- An insulating disc in a hand-set tap changer, under transformer oil. It carries six fixed contacts of one phase round a turning shaft.
- Datum: the shaft's axis; angles from the x axis.
- Shaft: 30 in diameter; the disc steadies it.
- Contacts: copper pins with 14.06 shanks, to be pressed in at radius 62, at 15° to 165° in steps of 30°. Their heads are 16 across.
- A sprung roller pushes two neighbouring heads with 35 N each, 18 above the disc.
- Three M10 studs at radius 64, at 210°, 270° and 330°, hang the disc in its cage between pillars 20 across.
- About 2 kV between contacts, more under impulse.
- Oil up to 100 °C. Outside diameter at most 170.
- 600 a year.

The disc must hold pressed pins firmly in hot oil and insulate between them. Glass-epoxy laminate, G10, does both; a softer plastic would creep and let the pins work loose.

It is routed from 30 mm sheet. The thickness is there for the pins: the roller's 35 N acts 18 mm above the face, a moment of 0.63 N m, and a long shank resists it without high edge pressure. The six 14 mm holes are reamed in a jig, because a press fit of 0.06 mm and an even 30° pitch both depend on them.

Between neighbouring contact holes 18 mm of laminate remains. The outside, 156 mm, leaves 9 mm beyond them and covers the pillars' ends fully.

The shaft runs in a 30.3 mm bore, close enough to steady it, yet free when the cage is slightly out of line. Three 10.2 mm holes pass the studs on the side without contacts.

The model, in build123d:

```python
"""Tap deck."""

from math import cos, radians, sin
from build123d import *

TAP_STEP = 30
SHAFT_D = 30
DECK_D = 156
DECK_T = 30
PILLAR_R = 64
PILLAR_ANGLES = (210, 270, 330)
CONTACT_R = 62
PILLAR_HOLE = 10.2
CONTACT_SHANK = 14
CONTACT_ANGLES = [90 + (k - 2.5) * TAP_STEP for k in range(6)]


def polar(r, angle):
    return r * cos(radians(angle)), r * sin(radians(angle))


def sized(points, d):
    return [(x, y, d) for x, y in points]


def flat(outline, t, holes=()):
    """An outline with holes (x, y, d), t thick from z = 0."""
    with BuildPart() as part:
        with BuildSketch():
            add(outline)
            for size in sorted({d for _, _, d in holes}):
                with Locations(*[(x, y) for x, y, d in holes if d == size]):
                    Circle(size / 2, mode=Mode.SUBTRACT)
        extrude(amount=t, dir=(0, 0, 1))
    return part.part


def pillar_spots():
    return [polar(PILLAR_R, a) for a in PILLAR_ANGLES]


def contact_spots():
    return [polar(CONTACT_R, a) for a in CONTACT_ANGLES]


outside = DECK_D
bore = SHAFT_D + 0.3
h = DECK_T
holes = sized(pillar_spots(), PILLAR_HOLE) + sized(contact_spots(), CONTACT_SHANK)

with BuildSketch() as outline:
    Circle(outside / 2)
    if bore:
        Circle(bore / 2, mode=Mode.SUBTRACT)

result = flat(outline.sketch, h, holes)
```
